Design the front part of the lid of a 1U fibre enclosure, 4,000 a year. Positions are in mm from mid-width, the front plane (y) and the enclosure's underside (z).

- The base's side walls have outer faces 213.6 from centre; they start at y 41 and end at z 41.8.
- Each wall has M3 threads at y 105, 145, 185 and 225, z 11.8 and 31.8, for ear screws that pass through the cover. Rail screws of 2.9 pass through at y 58 and 265, z 15.05 and 28.55. Those at y 265 shift up to 1 with heat.
- The top cassettes reach z 42.0; the unit above begins at z 44.
- Ahead of y 40 the trays are wider than the walls and slide out forwards.
- A removable rear cover meets this one: 386 wide up to y 232, the rest up to y 307.6.
- With that cover off, trunk ports ending at y 231 must be open to the hand.

Only 2 mm lies between the cassettes and the next unit. A 1.2 mm steel top with its upper face at z 43.6 leaves 0.4 on each side.

The cover is laser cut from DC01, folded twice and powder coated; at 4,000 a year it needs no tool of its own. The top runs to the front plane, but the 40 deep side flanges start only at y 41, so that the trays' wide fronts can pass. The flanges stand 0.2 off the walls to leave room for the coat. The walls' top outer corners need room inside the bends too. An inside radius of 1.2 would leave 0.03 there, while two coats of about 0.07 need 0.14, so the cover would not seat fully. The radius is therefore 0.8, which leaves 0.17. The sheet is pressed home in the die, so that it takes the radius of a standard 0.8 punch; a bend of 1.0 would leave only 0.11. The rear cover's designer is asked for the same 0.8, so that the corners line up where the covers meet.

Holes of 3.4 pass the ear screws and the front rail screws. At y 265 they are 6 x 3.4 slots, so the rail can move.

The rear edge has a notch 387.2 wide from y 231.4. It gives the other cover's tongue 0.6 all round and leaves the trunk ports open. Behind y 268 the side gap widens to 2.5. Two 21 x 3.6 slots lie near the front edge.

CAD program (CadQuery, mm):

```python
"""Front cover."""

import math

import cadquery as cq

HALF = 215
HEIGHT = 43.6
T, R = 1.2, 0.8  # sheet, inside bend radius; the bend clears the walls' top corners, coats included
BEND, MID = T + R, HEIGHT / 2
WALL_FRONT = 41
SEAM_Y, TONGUE_X, COVER_END, SEAM = 232, 193, 307, 0.6
SLIT_X, SLIT_Y = 195.5, 268  # the seam widens beside the rear cover's tongue
COVER_SLOT, COVER_SLOT_AT = (21, 3.6), (162.5, 5)
SKIRT = 40
EAR_HOLE_Y, EAR_PITCH, EAR_HOLE_Z = 145, 40, 10  # the ears can be set one pitch forward
M3_CLEAR = 3.4
EAR_HOLES = [(EAR_HOLE_Y + i * EAR_PITCH, MID + s * EAR_HOLE_Z) for i in range(3) for s in (-1, 1)]
WALL_NUTS = [(EAR_HOLE_Y - EAR_PITCH, z) for _, z in EAR_HOLES[:2]] + EAR_HOLES
TRAY_PITCH = 13.5
RAIL_SCREWS = [(y, s * TRAY_PITCH / 2) for y in (58, 265, 325) for s in (-1, 1)]  # the last two hold the rail with the covers off
WALL_HOLES = [(y, MID + z) for y, z in RAIL_SCREWS[:2]]
WALL_SLOTS, WALL_SLOT = [(y, MID + z) for y, z in RAIL_SCREWS[2:]], (6, M3_CLEAR)  # the rail grows with heat

notch, root = TONGUE_X + SEAM, HALF - BEND

# top sheet, right half
top = (
    cq.Workplane("XY", origin=(0, 0, HEIGHT - T))
    .polyline([
        (0, 0), (HALF, 0), (HALF, WALL_FRONT - T), (root - T / 2, WALL_FRONT - T), (root - T / 2, WALL_FRONT),
        (root, WALL_FRONT), (root, COVER_END), (SLIT_X, COVER_END), (SLIT_X, SLIT_Y),
        (notch, SLIT_Y), (notch, SEAM_Y - SEAM), (0, SEAM_Y - SEAM),
    ])
    .close()
    .extrude(T)
    .edges(cq.selectors.NearestToPointSelector((HALF, 0, HEIGHT - T / 2)))
    .fillet(1)
    .edges(cq.selectors.NearestToPointSelector((notch, SEAM_Y - SEAM, HEIGHT - T / 2)))
    .fillet(2)
)
cover_slot = (
    cq.Workplane("XY", origin=(*COVER_SLOT_AT, HEIGHT - T / 2))
    .box(*COVER_SLOT, 3 * T)
    .edges("|Z")
    .fillet(1)
)

# side wall with its bend
bend_z = HEIGHT - BEND
diagonal = math.sqrt(0.5)
wall = (
    cq.Workplane("XZ", origin=(0, WALL_FRONT, 0))
    .moveTo(root, HEIGHT)
    .threePointArc((root + BEND * diagonal, bend_z + BEND * diagonal), (HALF, bend_z))
    .lineTo(HALF, HEIGHT - SKIRT)
    .lineTo(HALF - T, HEIGHT - SKIRT)
    .lineTo(HALF - T, bend_z)
    .threePointArc((root + R * diagonal, bend_z + R * diagonal), (root, HEIGHT - T))
    .close()
    .extrude(-(COVER_END - WALL_FRONT))
    .edges("|X and <Z")
    .fillet(2)
)
wall_holes = (
    cq.Workplane("YZ", origin=(HALF, 0, 0))
    .pushPoints(WALL_NUTS + WALL_HOLES)
    .circle(M3_CLEAR / 2)
    .extrude(-T)
)
wall_slots = (
    cq.Workplane("YZ", origin=(HALF, 0, 0))
    .pushPoints(WALL_SLOTS[:2])
    .slot2D(*WALL_SLOT)
    .extrude(-T)
)

result = (
    top.cut(cover_slot)
    .union(wall.cut(wall_holes).cut(wall_slots))
    .mirror("YZ", union=True)
)
```
